- Keeps a 115 g battery pack forward in its tray, and must come out by hand when the pack is changed.
- Datum: the axis of an M3 stud that hangs from the tray's floor; heights from the floor's underside.
- Pack: rear face 10.85 mm behind the stud; its lower cells are centred 10.25 mm up.
- A bought foam pad, 12 × 9 × 4 mm, goes between, squeezed to 2.8 mm.
- Tray floor: a notch 18.3 mm wide, open to the rear, starts 11.65 mm behind the stud.
- Thumb nut on the stud, below: 12 mm across, with a collar 6 mm across and 1 mm high.
- Load: allow 20 times the pack's weight rearward in a fall, 23 N.
- 500 a year, indoors.

The nut should only be slackened, never lost, so the foot gets a keyhole open to the front. Its 3.4 mm slot passes the M3 stud. A 6.3 mm hole takes the nut's collar, which locks the piece even if clamping is light. Backing the nut off by more than the collar's 1 mm frees it to slide rearward.

An L folded from 1.5 mm 5052-H32 is enough. The foot lies under the tray. The upright rises through the notch, whose sides keep the 18 mm wide piece square with 0.15 mm of play each side. Its front face stands 13.65 mm behind the stud, which leaves the pad its 2.8 mm, and the flat is tall enough to back the whole pad.

In a fall, 23 N at 11 mm bends the foot. At the collar hole, where 11.7 mm of width is left, that gives 253 / 4.4 = 58 MPa, well below yield.

The part in build123d (millimetres):

```python
"""Battery retainer. Slides in under the slackened thumb nut, whose collar locks its keyhole, and presses the pack into its tray through a foam pad.
y points to the rear and z up; the stud's axis is at y = 22, and the underside of the tray's floor at z = -6."""

from math import radians, sin, tan
from build123d import *

SHEET, BEND_R = 1.5, 1.5
M3_CLEAR = 3.2
SLIP = 0.15  # play on each side, as round the nut's collar
FACE = 18.5
PLATE_Y = FACE + SLIP + SHEET  # from the origin forward to the inner face of the plate that the tray hangs from
CELL_D = 17.0
SLEEVE = 0.25
PACK_HALF = 1.5 * CELL_D + SLEEVE
PACK_Y = SHEET - PLATE_Y + PACK_HALF
TRAY_Z = -4.5
PAD_FITTED = 2.8
RETAINER_Y, RETAINER_W, RETAINER_H = PACK_Y + PACK_HALF + PAD_FITTED, 18.0, 14.0
STUD_Y = 22.0
COLLAR_D = 6.0


def outline(*corners):
    """A face through corners (x, y) or (x, y, radius)."""
    points = [Vector(c[:2]) for c in corners]
    rounds = []
    for corner, point, before, after in zip(corners, points, points[-1:] + points[:-1], points[1:] + points[:1]):
        a, b, radius = (before - point).normalized(), (after - point).normalized(), corner[2] if corner[2:] else 0
        half = radians(a.get_angle(b)) / 2
        crest = point + (a + b).normalized() * (radius / sin(half) - radius) if radius else None
        rounds.append((point + a * (radius / tan(half)), crest, point + b * (radius / tan(half))))
    edges = []
    for (start, crest, end), (onward, _, _) in zip(rounds, rounds[1:] + rounds[:1]):
        if crest is not None:
            edges.append(Edge.make_three_point_arc(start, crest, end))
        if (onward - end).length > 1e-6:
            edges.append(Edge.make_line(end, onward))
    face = Face(Wire(edges))
    return face if face.normal_at().Z > 0 else outline(*corners[::-1])


def mirrored(*half):
    """The corners of a right half, followed by those of the left half."""
    return [*half, *((-c[0], *c[1:]) for c in half[::-1] if c[0])]


def plate(plane, *corners, thickness=SHEET):
    """A flat of sheet on the plane."""
    extrude(plane * outline(*corners), thickness, dir=plane.z_dir)


def fold(plane, a, b, angle=90, thickness=SHEET, radius=BEND_R):
    """A bend along the edge a-b, which has the sheet on its right; gives the plane of the flange beyond it."""
    start, end = plane.from_local_coords(a), plane.from_local_coords(b)
    edge = Plane((start + end) / 2, x_dir=end - start, z_dir=plane.z_dir)
    centre = thickness + radius if angle > 0 else -radius
    section = edge.location * Pos(0, 0, thickness / 2) * Face.make_rect((end - start).length, thickness, Plane.XZ)
    revolve(section, Axis(edge.origin + edge.z_dir * centre, edge.x_dir * angle), abs(angle))
    return Plane(edge.location * Pos(0, 0, centre) * Rot(angle, 0, 0) * Pos(0, 0, -centre))


def flange(plane, a, b, height, angle=90, corner=2.0):
    """A bend and a plain flange with round corners."""
    beyond, half = fold(plane, a, b, angle), (Vector(a) - Vector(b)).length / 2
    plate(beyond, *mirrored((half, 0), (half, height, corner)))
    return beyond


def holes(plane, places, d, depth=SHEET):
    with BuildSketch(plane) as sketch:
        with Locations(*places):
            Circle(d / 2)
    extrude(sketch.sketch, depth, dir=plane.z_dir, mode=Mode.SUBTRACT)


foot, half, back = Plane.XY.offset(TRAY_Z - 2 * SHEET), RETAINER_W / 2, RETAINER_Y - BEND_R
slot, toe = M3_CLEAR / 2 + 0.1, STUD_Y - 8
with BuildPart() as part:
    plate(foot, *mirrored((slot, STUD_Y), (slot, toe, 2), (half, toe, 4), (half, back)))
    flange(foot, (-half, back), (half, back), RETAINER_H, corner=3)
    holes(foot, [(0, STUD_Y)], COLLAR_D + 2 * SLIP)

result = part.part
```
